- Connects a motor shaft to the friction disc of its holding brake. The disc must turn with the shaft yet slide freely by 0.1 mm.
- Torque: 3.8 N m, in both directions.
- Datum: the hub's front face, against the rotor's end ring; distances run rearward.
- Shaft: 17.97 mm, with a key 6 mm wide and 14 mm long whose top is 11.5 mm from the axis.
- Disc: phenolic, its bore cut to suit the hub. It occupies 5.5 to 15.5 mm, with a boss 37.5 mm outside.
- Armature: starts at 15.5 mm, with a 21 mm bore.
- The disc is pushed on from the rear, out of sight, while the shaft is turned by hand.
- Hot, dry, dusty. The whole brake may have 1° of play.
- 20,000 needed a year.

The soft phenolic disc decides the form: the torque must be spread over many flanks. Eighteen teeth, 28 mm at the root and 31.5 mm at the tip, engage over 6 mm. With about 1.3 mm of useful height, the pressure is 255 N / (18 x 6 x 1.3) = 1.8 MPa.

Teeth and keyway run straight along the axis, so the hub is pressed from iron powder and sintered; only the bore is ground. The flanks lean 20° and their corners have 0.3 mm radii.

The hub is 14.5 mm long, which leaves 1 mm to the armature. Its last 1.5 mm is a plain cone below the teeth, which centres the disc before the teeth have to meet.

The bore is 18 mm and the keyway 6.05 mm wide. Retaining compound fills this small clearance, so the key does not rattle. At the keyway's corners, 1.8 mm of metal remains to the tooth roots.

CAD program (CadQuery, mm):

```python
"""Brake hub."""

import math
import cadquery as cq

PUNCH_LAND = 0.2  # the flat that ends a sintered chamfer
SPLINES, SPLINE_ROOT_D, SPLINE_TIP_D, SPLINE_W, SPLINE_FLANK, SPLINE_R = 18, 28, 31.5, 3.2, 20, 0.3  # a tooth's width at its root
HUB_L, HUB_NOSE, HUB_BORE, HUB_KEYWAY_W = 14.5, 1.5, 18, 6.05
HUB_KEYWAY_DEEP = 2.8


def slope(degrees):
    return math.tan(math.radians(degrees))


def spline(length):
    """The hub's straight-flanked teeth."""
    root, tip = SPLINE_ROOT_D / 2, SPLINE_TIP_D / 2
    flank = [(r, SPLINE_W / 2 - (r - root) * slope(SPLINE_FLANK)) for r in (root - 1, tip)]
    tooth = cq.Workplane("XY").polyline([(r, -w) for r, w in flank] + flank[::-1]).close().extrude(length).val()
    teeth = cq.Workplane("XY").polarArray(0, 0, 360, SPLINES).eachpoint(lambda loc: tooth.moved(loc))
    return cq.Workplane("XY").circle(root).extrude(length).union(teeth).edges("|Z").fillet(SPLINE_R)


nose = (
    cq.Workplane("XZ")
    .moveTo(0, HUB_L - HUB_NOSE)
    .lineTo(SPLINE_ROOT_D / 2 - PUNCH_LAND, HUB_L - HUB_NOSE)
    .lineTo(SPLINE_ROOT_D / 2 - 0.7, HUB_L)
    .lineTo(0, HUB_L)
    .close()
    .revolve(360, (0, 0), (0, 1))
)
bore = cq.Workplane("XY").circle(HUB_BORE / 2).extrude(HUB_L)
keyway = cq.Workplane("XY").box(HUB_BORE / 2 + HUB_KEYWAY_DEEP, HUB_KEYWAY_W, HUB_L, centered=(False, True, False))

hub = spline(HUB_L - HUB_NOSE).union(nose).cut(bore.union(keyway))

result = hub
```
